- Stiffens the free right edge of the shelf under a robot's wire feeder, and gives the torch's purge hose a place to be tied.
- Datum: the elbow axis and the robot's mid-plane, forearm level.
- The shelf's underside is 146 up and ends 74 right. Two M6 screws pass stay and shelf, 50 right, at 170 and 50 behind the axis.
- The shelf ends 243 behind. The purge hose comes by outside its rear corner, 297 behind, 150 right and 130 up, and a cord ties it to the stay.
- The lower arm passes beside it, no nearer than 93 right. A stop web on that arm reaches 104 from the elbow axis, between 63 and 102 right.
- Little load of its own; it rides on the moving elbow, so mass counts.
- 3,000 a year. Spatter and dust.

A plate on edge stiffens a shelf for little weight, so I bend an angle: a narrow foot under the shelf and a deep leg hanging down outside it. The leg reaches 141 mm below the shelf, and its outer face lies 82 mm right, 11 mm from the arm.

The stop web shapes the front. The leg's front edge slants backward and stays 106.6 mm from the elbow axis, so the web passes with 2 to 3 mm to spare. That is tight, and I would check it on the first robot.

Three windows turn the leg into a lattice. They save about 0.4 kg, and leave struts to tie the purge hose to. Their corners are rounded.

The load is small, so 5 mm S235 will do, and it takes the 7.5 mm inside radius of the bend easily. Laser and press brake need no special tools. The edges are tumbled, so that neither coat nor hose is cut.

The model, in CadQuery:

```python
"""Feeder stay, drawn upside down: x forward from the elbow axis, y to the right from the mid-plane, z down from the shelf's underside."""

import math
import cadquery as cq

CLEAR = {3: 3.4, 4: 4.5, 5: 5.5, 6: 6.6, 8: 9, 10: 11}
SHELF_X = (-243, 66)
LATTICE_Y = -82
STAY_SCREWS = [(x, -50) for x in (-170, -50)]
STAY_SHEET = 5
STAY_BEND = 7.5


def outline(corners):
    """A face within straight edges; a third number rounds that corner."""
    points = [c[:2] for c in corners]
    face = cq.Sketch().polygon(points + points[:1])
    for x, y, radius in (c for c in corners if len(c) == 3):
        face = face.reset().vertices(cq.selectors.NearestToPointSelector((x, y, 0))).fillet(radius)
    return face.reset()


bend, x0, x1 = STAY_SHEET + STAY_BEND, SHELF_X[0], -40
y = -LATTICE_Y - bend

foot = (
    cq.Workplane("XY")
    .placeSketch(outline([(x0, 38, 6), (x1, 38, 6), (x1, y), (x0, y)]))
    .extrude(STAY_SHEET)
    .faces(">Z")
    .workplane(origin=(0, 0, 0))
    .pushPoints([(sx, -sy) for sx, sy in STAY_SCREWS])
    .hole(CLEAR[6])
)

# The quarter bend between foot and lattice
s = math.sqrt(0.5)
corner = (
    cq.Workplane("YZ", origin=(x0, 0, 0))
    .moveTo(y, 0)
    .threePointArc((y + bend * s, bend - bend * s), (y + bend, bend))
    .lineTo(y + STAY_BEND, bend)
    .threePointArc((y + STAY_BEND * s, bend - STAY_BEND * s), (y, STAY_SHEET))
    .close()
    .extrude(x1 - x0)
)

openings = (
    cq.Workplane("XZ", origin=(0, -LATTICE_Y, 0))
    .placeSketch(
        outline([(-212, 26, 5), (-112, 26, 5), (-138, 120, 5), (-196, 122, 5)]),
        outline([(-97, 26, 4), (-60, 26, 4), (-116, 97, 3)]),
        outline([(-227, 45, 3), (-212, 123, 4), (-252, 124, 4)]),
    )
    .extrude(STAY_SHEET)
)
lattice = (
    cq.Workplane("XZ", origin=(0, -LATTICE_Y, 0))
    .placeSketch(outline([(x0, bend), (x1, bend), (x1, 23, 8), (-126, 135, 8), (-276, 141, 8), (x0, 25, 8)]))
    .extrude(STAY_SHEET)
    .cut(openings)
)

result = foot.union(corner).union(lattice)
```
